- If the clamps of a ceiling speaker let go, a wire tied to this bracket keeps the speaker from falling.
- Datum: the bracket's centre, on the flat back of the speaker's 0.8 mm steel can.
- The flat ends 15 mm from the centre on the outboard side; other directions are free for 30 mm.
- Height above the can: at most 35 mm.
- The tie is a wire or hook up to 3 mm thick, threaded through by hand.
- Load: 125 N straight away from the can, five times the speaker's weight.
- Nothing may pierce the can loosely, since it is also the sound box.
- Indoor ceiling void, dry.
- Yearly need: 30,000.

A closed loop is needed that a wire cannot slip off. I lance it out of the plate itself: a bridge 10 mm wide and 28 mm long, raised 5 mm off the can, which leaves 3.5 mm above the plate for the 3 mm wire. It needs no second piece and no weld.

The plate is 1.5 mm galvanised steel, 52 × 24 mm, so it stays on the can's flat. Taken as a beam with held ends, the bridge sees 125 × 28/8 = 438 N mm on a section modulus of 3.75 mm³, about 117 MPa, below the yield of mild steel.

Four 3.2 mm holes for rivets stand 40 × 12 mm apart, outside the bridge's ends. They spread the pull over the thin can at about 31 N each and, once riveted, stay shut. A progressive die pierces, lances and blanks it from coated strip; the cut edges stay bare, which a dry void allows.

The part in FreeCAD (millimetres):

```python
"""Safety tab."""

import math
import FreeCAD as App
import Part
from FreeCAD import Vector

TAB_L = 52
TAB_W = 24
TAB_T = 1.5
TAB_CORNER = 4
BRIDGE_L, BRIDGE_W, BRIDGE_H = 28, 10, 5  # the hanger wire is tied under it
RIVET_HOLE = 3.2
TAB_RIVETS = [(x, y) for x in (-20, 20) for y in (-6, 6)]


def slope(degrees):
    return math.tan(math.radians(degrees))


foot, top, mitre = BRIDGE_L / 2, BRIDGE_L / 2 - BRIDGE_H, TAB_T / 2 * slope(22.5)
half = [(top - mitre, BRIDGE_H), (foot - mitre, 0), (foot + mitre, 0), (foot + mitre, TAB_T), (top + mitre, BRIDGE_H + TAB_T)]

tab = Part.makeBox(TAB_L, TAB_W, TAB_T, Vector(-TAB_L / 2, -TAB_W / 2, 0))
corners = [e for e in tab.Edges if e.BoundBox.ZLength > TAB_T / 2]
tab = tab.makeFillet(TAB_CORNER, corners)
window = Part.makeBox(BRIDGE_L, BRIDGE_W, TAB_T + 2, Vector(-BRIDGE_L / 2, -BRIDGE_W / 2, -1))
rivets = [Part.makeCylinder(RIVET_HOLE / 2, TAB_T + 2, Vector(x, y, -1)) for x, y in TAB_RIVETS]
tab = tab.cut([window] + rivets)

outline = [Vector(x, -BRIDGE_W / 2, z) for x, z in half + [(-x, z) for x, z in half[::-1]]]
bridge = Part.Face(Part.makePolygon(outline + outline[:1])).extrude(Vector(0, BRIDGE_W, 0))

result = tab.fuse(bridge).removeSplitter()
Part.show(result)
```
